Two of these lie fore and aft under the control cabinet of a driverless tugger and tie it, and the bumper's guides, to the frame; 60 are needed a year. From the bar's middle, two crosswise 28 mm pipes carry it at ±98.5 mm, each with a 20 mm wide clip whose M6 screws stand 24 mm either side of the pipe's axis. The 20 kg cabinet rests on both bars, with M6 screws from below at ±39 mm. Two upright 4 mm walls hang at ±60.5 mm, and the bar lies in notches in their top edges, 70.25 mm wide and 4 mm deep. If the vehicle drives against an obstacle, 545 N pushes the front wall rearward, 119 mm below the bar's underside, shared by both bars.

The hanging walls bend the bar, so the obstacle case sets its thickness. I take 8 mm S235, laser-cut.

To mid-thickness the lever is 123 mm, so each bar takes 545/2 × 0.123 = 33.5 N m at the front wall. The pipes answer with 33.5/0.197 = 170 N. The weakest section is at the front cabinet hole, 137.5 mm from the rear pipe: 23.4 N m on (28 − 6.6) × 8²/6 = 228 mm³, or 103 MPa.

The bar is 28 mm wide, enough for the clips. It widens to 70 mm only over the walls, for 24 mm of its length: this fills the notches and gives a long weld where the moment enters, without carrying that width along the bar.

Eight millimetres also takes M6 threads directly, so the clips need no nuts under the cabinet. The cabinet's own holes are 6.6 mm clear. The bar is 263 mm long, 9 mm past the outer screws.

The part in build123d (millimetres):

```python
"""Base bar. It lies on two cross rails and carries the cabinet; it widens where the guide walls are welded on."""

from build123d import *

BULK_Y = 197                                  # from the front cross rail's axis to the rear one's
SADDLE_W, SADDLE_HOLE, SADDLE_FOOT = 20, 24, 31
PLATE = 4
HEAVY = 8
CLEAR = {3: 3.4, 4: 4.5, 5: 5.5, 6: 6.6, 8: 9, 10: 11}
BASE_PAD = (70, 24)
BASE_SCREW_Y = 39
GUIDE_YS = (36, 157)
SIDES = (1, -1)
FROM_BELOW = (Align.CENTER, Align.CENTER, Align.MIN)
CUT = Mode.SUBTRACT


def both(size):
    return -size / 2, size / 2


def rounds(d, z0, z1, spots=((0, 0),), plane=Plane.XY, mode=Mode.ADD):
    """Bosses of diameter d, square to the plane."""
    with Locations([plane.location * Pos(u, v, min(z0, z1)) for u, v in spots]):
        Cylinder(d / 2, abs(z1 - z0), align=FROM_BELOW, mode=mode)


def holes(d, z0, z1, spots=((0, 0),), plane=Plane.XY):
    rounds(d, z0, z1, spots, plane, CUT)


def pad(w, h, z0, z1, radius, spots=((0, 0),), plane=Plane.XY, mode=Mode.ADD):
    """Rectangles with round corners, extruded from z0 to z1."""
    with BuildSketch(plane.offset(z0)) as sketch:
        with Locations(list(spots)):
            RectangleRounded(w, h, radius)
    extrude(sketch.sketch, z1 - z0, dir=plane.z_dir, mode=mode)


with BuildPart() as bar:
    pad(*BASE_PAD, 0, HEAVY, 6, [(0, y + (PLATE - BULK_Y) / 2) for y in GUIDE_YS])
    pad(SADDLE_W + 8, BULK_Y + 2 * SADDLE_FOOT + 4, 0, HEAVY, 6)
    holes(6, 0, HEAVY, [(0, y + u * SADDLE_HOLE) for y in both(BULK_Y) for u in SIDES])
    holes(CLEAR[6], 0, HEAVY, [(0, s * BASE_SCREW_Y) for s in SIDES])

result = bar.part
```
